Coolant leaves a blown plastic tank by a neck that points down, 10 mm long, with an 18 x 2.5 mm male thread on its last 9 mm. This part joins that neck to a small brass tap, whose G1/8 male thread is 7 mm long, on the same axis. A flat rubber washer, 10 x 18 x 3 mm, seals against the neck's end and should be squeezed by 0.6 mm. There is room for 24 mm across. The tap's collar under its handle, 10 mm across, stands out sideways through a slot 18 mm wide in the machine's frame, which keeps the tap from unscrewing. The pressure is only 0.05 bar, but the tap is turned by hand through this joint and the coolant is a water emulsion. Yearly need: 2,000.

Two coaxial threads and a flat sealing face make this a turned part. Brass C360 cuts freely, doesn't rust in the emulsion and matches the tap. G1/8 is a parallel thread and doesn't seal by itself, so the tap is screwed in with anaerobic thread sealant, which also locks it to the bush.

The floor is 7 mm thick, so that the tap's whole thread holds and its end stays flush, clear of the washer. Above it the washer takes 3 - 0.6 = 2.4 mm, and 9 mm go over the neck: 18.4 mm in all. That leaves 1 mm to the tank, so the washer is squeezed before the bush can touch it.

A relief 18.4 mm across and 4 mm long lies at the bottom of the large bore. The threading tool runs out there, and the washer lies in it without meeting a thread. The outside is 22 mm, which leaves 1.8 mm of wall at the relief and stays within the room.

The model, in CadQuery:

```python
"""Outlet bush. Screwed over the tank's lower neck onto a rubber washer, it takes the tap's G1/8; the tap, in its slot, keeps it from turning. Knurled outside."""

import cadquery as cq

OUTLET_D = 18
OUTLET_THREAD = 9
OUTLET_SEAL, OUTLET_SQUEEZE = (10, OUTLET_D, 3), 0.6
OUTLET_BUSH_D, OUTLET_FLOOR, OUTLET_RELIEF = 22, 7, (18.4, 4)  # relief: diameter, width
OUTLET_BUSH_L = OUTLET_FLOOR + OUTLET_SEAL[2] - OUTLET_SQUEEZE + OUTLET_THREAD
G18 = 9.728


relief = (
    cq.Workplane("XY", origin=(0, 0, OUTLET_FLOOR))
    .circle(OUTLET_RELIEF[0] / 2)
    .extrude(OUTLET_RELIEF[1])
)

bush = (
    cq.Workplane("XY")
    .circle(OUTLET_BUSH_D / 2)
    .extrude(OUTLET_BUSH_L)
    .faces(">Z")
    .edges()
    .chamfer(0.5)
    .faces(">Z")
    .workplane()
    .hole(G18)
    .faces(">Z")
    .workplane()
    .hole(OUTLET_D, OUTLET_BUSH_L - OUTLET_FLOOR)
    .cut(relief)
)

result = bush
```
